This is the structural core of a small servo, 30,000 a year, which must pass a 41.2 x 20.5 mm opening. Heights z are from the servo's underside and x from mid-length: a bottom cover joins at z = 5.5, a gear cover, 38.5 x 17.9 mm inside, at z = 26, and four 2 mm screws pass through at x = ±17.8, y = ±7.5. A 17 mm motor stands at x = -9.7, its face at z = 23.5 with a 5 mm boss and a 1.6 mm hole 6 mm off axis; its pinion reaches z = 27.4 and drives a 15.4 mm wheel (z = 25.7 to 26.7) on a 2 mm pin at x = -0.7, whose 3.56 mm bush spans z = 24.1 to 25.7. Above the motor a bell gear, 8 mm inside, rests at z = 32.1 on a 2 mm pin. At x = 10.05 a 6 x 10 x 2.5 mm bearing, inner ring still, sits at z = 27.2 and takes 170 N, with the 3 mm shaft of an 11 mm potentiometer, its top at z = 23.2, rising through it. A 2 x 6 mm screw holds the potentiometer by a 1 mm ear at x = 3.3, y = 4.7, whose upper face is at z = 19.4. A 15.2 mm wide board lies with its top at z = 4.1.

One piece should hold all three axes, so a deck at z = 25.4 carries the seats above and below it. At this volume a moulding in PA6-GF30 pays. The walls run from 1.0 mm at the lower rim to 1.4 mm near the deck.

- **Tower:** it stands inside the bell and is open toward the wheel. Its cap is no wider than the motor seat below, so the core that forms the seat also forms the cap's underside, without a slide.
- **Bearing post:** 7 mm across, hollow for the sensor shaft and cut back where the wheel passes. Counted only as a 5.5 mm tube with a 3.3 mm bore, it sees 170 N x 3.05 mm / 14.2 mm3 = 37 MPa. The deck is 2.2 mm thick under it and 1.4 mm between the seats.
- **Motor:** a 5.03 mm ring centres the boss, and a 1.5 mm peg enters the off-axis hole and takes the torque.
- **Joint:** six pads on the upper lip press 0.02 mm into the gear cover.
- **Board:** four stepped ribs set its height.

The part in build123d (millimetres):

```python
"""Middle case."""

from math import copysign, cos, radians, sin, tan
from build123d import *

CASE_L = 40.7
CASE_W = 20
CORNER_R = 0.8
LEAD_IN = 0.3
DRAFT, SHUT_DRAFT = 0.6, 3.5
WALL = 1.2
INSIDE_R = 0.3
POST_BLEND_R = 0.4
LOWER_SEAM, UPPER_SEAM = 5.5, 26
SEAM_BEVEL = 0.12
LIP_T, LIP_H, LIP_PLAY = 0.85, 0.8, 0.06  # stepped seams
REGISTER_L, REGISTER_GRIP = 3, 0.02  # six pads on the upper lip press into the gear cover, and leave it no play
DECK_Z, DECK_T = 25.4, 1.4  # the floor of the gear room lies a little under the seam
SCREW_X = 17.8
SCREW_Y = 7.5
SCREW_HOLE = 2.2
SCREW_PILOT = 1.7
SCREW_ROOM = 0.5
SCREW_SPOTS = [(sx * SCREW_X, sy * SCREW_Y) for sx in (-1, 1) for sy in (-1, 1)]
TAB_Z = 28.1
STAGES = [(0.3, 10, 50, 0.4, 20), (0.3, 12, 48, 0.3, 20), (0.4, 10, 35, 0.25, 25), (0.5, 10, 33, 0.2, 25)]
WHEEL_BACKLASH = 0.05
WHEELS = [(m, large, -shift, angle, WHEEL_BACKLASH) for m, small, large, shift, angle in STAGES]  # wheels 1 to 3, output gear
CENTRES = [m * (small + large) / 2 for m, small, large, shift, angle in STAGES]
OUTPUT_X = CASE_L / 2 - 10.3
CENTRE_X = OUTPUT_X - CENTRES[3]
MOTOR_X = CENTRE_X - CENTRES[0]
END_FLOAT, GEAR_GAP, DECK_BUSH_PROUD = 0.2, 0.3, 0.3
STOREY = END_FLOAT + GEAR_GAP
WHEEL_T, OUTPUT_T, OUTPUT_Z = {1: 1, 2: 1.4, 3: 2.2}, 4.5, 29.2
WHEEL_Z = {1: DECK_Z + DECK_BUSH_PROUD, 2: DECK_Z + DECK_BUSH_PROUD + WHEEL_T[1] + STOREY, 3: OUTPUT_Z + OUTPUT_T + STOREY}
BELL_H = WHEEL_Z[3] - STOREY - WHEEL_Z[2]
BELL_WEB = 1.6
PIN_D = 2
CENTRE_PIN_L = 13.8
SHORT_PIN_L = 7.8
BUSH_D = 3.5
BUSH_L = 1.6
BUSH_BOSS_D = 5.6
BUSH_PROUD = 0.2
DECK_BUSH_Z = WHEEL_Z[1] - BUSH_L
PIN_TOP = DECK_BUSH_Z + CENTRE_PIN_L
BEARING = (6, 10, 2.5)
LOWER_BEARING_Z = WHEEL_Z[2]
SEAT_GRIP = 0.05  # the bearing's inner ring is pressed on to the nylon, whose give takes up the mould's scatter
POST_TOP = LOWER_BEARING_Z + BEARING[2]
CHAMBER_L, CHAMBER_W, CHAMBER_POST_R = 38.5, 17.9, 1.8
BAY_L, BAY_W, BAY_POST_R = 38.2, 17.5, 2.15
CRADLE_D, CRADLE_Z, CRADLE_FROM = 19.6, 9, 1.5
MOTOR_RING_D, MOTOR_SEAT_D, POT_RING_D, POT_SEAT_D = 9.5, 5.03, 13.2, 11.12
TOWER_D, TOWER_TOP, TOWER_CEILING, TOWER_WINDOW = 7.5, WHEEL_Z[2] + BELL_H - BELL_WEB, 28.9, 1.1
POST_D, POST_BORE, POST_DECK_T = 7, 3.2, 2.2  # the deck is thicker under the post, which carries the last mesh
MOTOR_Z = 23.5
KEY_X = -6
KEY_D = 1.5
KEY_DEPTH = 1
POT_H = 4.8
POT_SEAT_H = 2.8
POT_EAR_R = 8.2
POT_EAR_ANGLE = 145
POT_EAR_T = 1
POT_SCREW_L, POT_BOSS_D = 6, 4
DECK_UNDER = DECK_Z - DECK_T
POT_TOP = DECK_Z - POST_DECK_T
POT_Z = POT_TOP - POT_H
POT_EAR = (POT_EAR_R * cos(radians(POT_EAR_ANGLE)), POT_EAR_R * sin(radians(POT_EAR_ANGLE)))
BOARD_W = 15.2
BOARD_T = 0.8
BOARD_Z = 3.3
SEAT_RIB_XS, SEAT_RIB_T, SEAT_RIB_Y, BOARD_PLAY = (0.5, 12.6), 1, 6.8, 0.1  # four ribs of the middle case set its height and guide its edges


def lean(height, angle=DRAFT):
    """How far a drafted wall moves over that height."""
    return height * tan(radians(angle))


SKIRT_L, SKIRT_W = (size - 2 * lean(TAB_Z - UPPER_SEAM) for size in (CASE_L, CASE_W))


def peg(d, z0, z1, draft=DRAFT):
    """A round boss or core pin on the z axis: d across at z0, and drafted toward z1."""
    with BuildPart() as pin:
        with BuildSketch(Plane.XZ):
            Polygon((0, z0), (d / 2, z0), (d / 2 - lean(abs(z1 - z0), draft), z1), (0, z1), align=None)
        revolve(axis=Axis.Z)
    return pin.part


def drafted(outline, z0, z1, angle=DRAFT):
    """An outline at z0, extruded to z1 with its walls leaning in by the angle."""
    base = Plane((0, 0, z0), z_dir=(0, 0, z1 - z0))
    with BuildPart() as prisms:
        for patch in outline.faces():
            with BuildPart() as prism:
                extrude(patch.moved(Location((0, 0, z0))), amount=abs(z1 - z0), dir=base.z_dir)
                draft([face for face in prism.faces() if abs(face.normal_at().Z) < 0.5], base, angle)
    return prisms.part


def rounded(length, width, radius, at=((0, 0),)):
    with BuildSketch() as plan:
        with Locations(*at):
            RectangleRounded(length, width, radius)
    return plan.sketch


def corners(radius):
    """Four patches that reach from outside the case's corners to that radius round each screw."""
    return rounded(4 * radius, 4 * radius, radius, [(x + copysign(radius, x), y + copysign(radius, y)) for x, y in SCREW_SPOTS])


def turned(profile):
    """The solid of a half section, given as (diameter, z)."""
    with BuildPart() as blank:
        with BuildSketch(Plane.XZ):
            Polygon(*[(d / 2, z) for d, z in profile], align=None)
        revolve(axis=Axis.Z)
    return blank.part


def room_outline(length, width, post_r):
    """The inside of the case in plan, with a screw post in each corner."""
    with BuildSketch() as room:
        Rectangle(length, width)
        add(corners(post_r), mode=Mode.SUBTRACT)
        fillet([v for v in room.vertices() if abs(v.X) > length / 2 - 0.01 or abs(v.Y) > width / 2 - 0.01], POST_BLEND_R)
    return room.sketch


def tip_d(gear):
    module, teeth, shift, *_ = gear
    return module * (teeth + 2 + 2 * shift)


def tower_core():
    """The motor's seat, a full ring through the deck, and above it the room in which the motor pinion turns."""
    top = MOTOR_SEAT_D - 2 * lean(TOWER_CEILING - DECK_Z, SHUT_DRAFT)
    return turned([(0, MOTOR_Z), (MOTOR_SEAT_D + 2 * SEAM_BEVEL, MOTOR_Z), (MOTOR_SEAT_D, MOTOR_Z + SEAM_BEVEL), (MOTOR_SEAT_D, DECK_Z), (top, TOWER_CEILING), (0, TOWER_CEILING)])


def tower():
    """Stands on the deck, open toward gear 1. Its cap carries the short pin, and gear 2 rests on it."""
    with BuildPart() as stand:
        add(peg(TOWER_D, DECK_Z, TOWER_TOP - BUSH_PROUD, SHUT_DRAFT))
        with BuildSketch(Plane.XZ):
            Polygon((TOWER_WINDOW, DECK_Z), (TOWER_D, DECK_Z), (TOWER_D, TOWER_TOP), (TOWER_WINDOW - lean(TOWER_TOP - DECK_Z), TOWER_TOP), align=None)
        extrude(amount=TOWER_D, both=True, mode=Mode.SUBTRACT)
        add(peg(MOTOR_SEAT_D - 2 * lean(TOWER_CEILING - DECK_Z, SHUT_DRAFT), TOWER_CEILING, TOWER_TOP, SHUT_DRAFT))
        add(peg(PIN_D, TOWER_TOP, PIN_TOP - SHORT_PIN_L, 0), mode=Mode.SUBTRACT)
    return stand.part


def bearing_post():
    """Stands on the deck and carries the lower bearing on a shoulder. It is relieved where wheel 1 passes."""
    seat = BEARING[0] + SEAT_GRIP
    with BuildPart() as post:
        add(turned([(0, DECK_Z), (POST_D + 2 * INSIDE_R, DECK_Z), (POST_D, DECK_Z + INSIDE_R), (POST_D - 2 * lean(LOWER_BEARING_Z - DECK_Z), LOWER_BEARING_Z),
                    (seat, LOWER_BEARING_Z), (seat, POST_TOP - LEAD_IN), (seat - 2 * LEAD_IN, POST_TOP), (0, POST_TOP)]))
        with Locations((CENTRE_X - OUTPUT_X, 0, 0)):
            add(peg(tip_d(WHEELS[0]) + 2 * GEAR_GAP, DECK_Z, POST_TOP, -DRAFT), mode=Mode.SUBTRACT)
    return post.part


def inside_lip():
    return room_outline(CHAMBER_L - 2 * LIP_T, CHAMBER_W - 2 * LIP_T, CHAMBER_POST_R + LIP_T)


def register_pad():
    """On the lip, facing +x, with the gear cover's inner face at x = 0."""
    top, back = UPPER_SEAM + LIP_H, -LIP_T / 2
    with BuildPart() as pad:
        with BuildSketch(Plane.XZ):
            Polygon((back, UPPER_SEAM), (REGISTER_GRIP, UPPER_SEAM), (REGISTER_GRIP, top - LEAD_IN), (REGISTER_GRIP - LEAD_IN, top), (back, top), align=None)
        extrude(amount=REGISTER_L / 2, both=True)
    return pad.part


def seat_ribs():
    """A pair of ribs on the side walls, at x = 0. They end below the rim in a step for the board, with a guide for its edge."""
    seat, tip, edge, outer = BOARD_Z + BOARD_T, BOARD_Z, BOARD_W / 2 + BOARD_PLAY, BAY_W / 2 - BOARD_PLAY
    root = SEAT_RIB_T + 2 * lean(DECK_UNDER - tip)
    with BuildPart() as ribs:
        with BuildSketch(Plane.YZ):
            Polygon((SEAT_RIB_Y - lean(DECK_UNDER - seat), DECK_UNDER), (SEAT_RIB_Y, seat), (edge, seat), (edge + lean(seat - tip, SHUT_DRAFT), tip), (outer - lean(LOWER_SEAM - tip), tip),
                    (outer, LOWER_SEAM), (outer + WALL / 2, LOWER_SEAM), (outer + WALL / 2, DECK_UNDER), align=None)
            mirror(about=Plane.YZ)
        extrude(amount=root, both=True)
        with BuildSketch(Plane.XZ):
            Polygon((-SEAT_RIB_T / 2, tip), (SEAT_RIB_T / 2, tip), (root / 2, DECK_UNDER), (-root / 2, DECK_UNDER), align=None)
        extrude(amount=CASE_W, both=True, mode=Mode.INTERSECT)
    return ribs.part


def electronics_bay():
    """The room under the deck, with the motor's cradle left standing across it."""
    with BuildPart() as cradle:
        add(peg(CRADLE_D, DECK_UNDER, CRADLE_Z))
        add(peg(BAY_W, LOWER_SEAM, DECK_UNDER), mode=Mode.SUBTRACT)
        split(bisect_by=Plane.YZ.offset(CRADLE_FROM), keep=Keep.TOP)
    with BuildPart() as bay:
        add(drafted(room_outline(BAY_L, BAY_W, BAY_POST_R), LOWER_SEAM, DECK_UNDER))
        fillet(bay.edges().group_by(Axis.Z)[-1], INSIDE_R)
        with Locations((MOTOR_X, 0, 0)):
            add(cradle.part, mode=Mode.SUBTRACT)
    return bay.part


with BuildPart() as case:
    add(drafted(rounded(SKIRT_L, SKIRT_W, CORNER_R), UPPER_SEAM, LOWER_SEAM))
    chamfer(case.edges().group_by(Axis.Z)[0], SEAM_BEVEL)
    # lip and pads that centre the gear cover; the deck is sunk inside them
    with BuildSketch(Plane.XY.offset(UPPER_SEAM)):
        add(room_outline(CHAMBER_L - 2 * LIP_PLAY, CHAMBER_W - 2 * LIP_PLAY, CHAMBER_POST_R + LIP_PLAY))
    extrude(amount=LIP_H)
    chamfer(case.faces().sort_by(Axis.Z)[-1].edges(), LEAD_IN)
    with BuildSketch(Plane.XY.offset(DECK_Z)):
        add(inside_lip())
    extrude(amount=UPPER_SEAM + LIP_H - DECK_Z, mode=Mode.SUBTRACT)
    with Locations(*[Location((x, side * CHAMBER_W / 2, 0), (0, 0, side * 90)) for x in (MOTOR_X, OUTPUT_X) for side in (-1, 1)], *PolarLocations(CHAMBER_L / 2, 2).locations):
        add(register_pad())
    add(electronics_bay(), mode=Mode.SUBTRACT)
    # ribs for the board; a web ties the rear pair to the potentiometer's seat
    with Locations(*[(x, 0, 0) for x in SEAT_RIB_XS]):
        add(seat_ribs())
    add(drafted(rounded(SEAT_RIB_T + LEAD_IN, BAY_W - WALL, INSIDE_R, [(SEAT_RIB_XS[1], 0)]), DECK_UNDER, POT_TOP - POT_SEAT_H))
    # tower over the motor pinion; under it the motor's seat and key
    with Locations((MOTOR_X, 0, 0)):
        add(tower())
        add(peg(MOTOR_RING_D, DECK_UNDER, MOTOR_Z))
        add(tower_core(), mode=Mode.SUBTRACT)
        with Locations((KEY_X, 0, 0)):
            end = MOTOR_Z - KEY_DEPTH
            add(turned([(0, end), (KEY_D - 2 * LEAD_IN, end), (KEY_D, end + LEAD_IN), (KEY_D, DECK_UNDER), (0, DECK_UNDER)]))
    # seat of the centre bush
    with Locations((CENTRE_X, 0, 0)):
        add(peg(BUSH_BOSS_D, DECK_UNDER, MOTOR_Z))
        add(peg(BUSH_D, DECK_Z, DECK_BUSH_Z, 0), mode=Mode.SUBTRACT)
    # post for the lower bearing; under it the potentiometer's seat and screw boss
    with Locations((OUTPUT_X, 0, 0)):
        add(bearing_post())
        add(peg(POT_RING_D, DECK_UNDER, POT_TOP - POT_SEAT_H))
        with Locations(POT_EAR):
            add(peg(POT_BOSS_D, DECK_UNDER, POT_Z + POT_EAR_T))
            add(peg(SCREW_PILOT, POT_Z + POT_EAR_T, POT_Z + POT_SCREW_L + SCREW_ROOM, 0), mode=Mode.SUBTRACT)
        add(peg(POT_SEAT_D, POT_TOP - POT_SEAT_H, POT_TOP), mode=Mode.SUBTRACT)
        add(peg(POST_BORE + 2 * lean(POST_TOP - POT_TOP), POT_TOP, POST_TOP), mode=Mode.SUBTRACT)
    with Locations(*SCREW_SPOTS):
        add(peg(SCREW_HOLE + 2 * lean(UPPER_SEAM - LOWER_SEAM), LOWER_SEAM, UPPER_SEAM), mode=Mode.SUBTRACT)

result = case.part
```
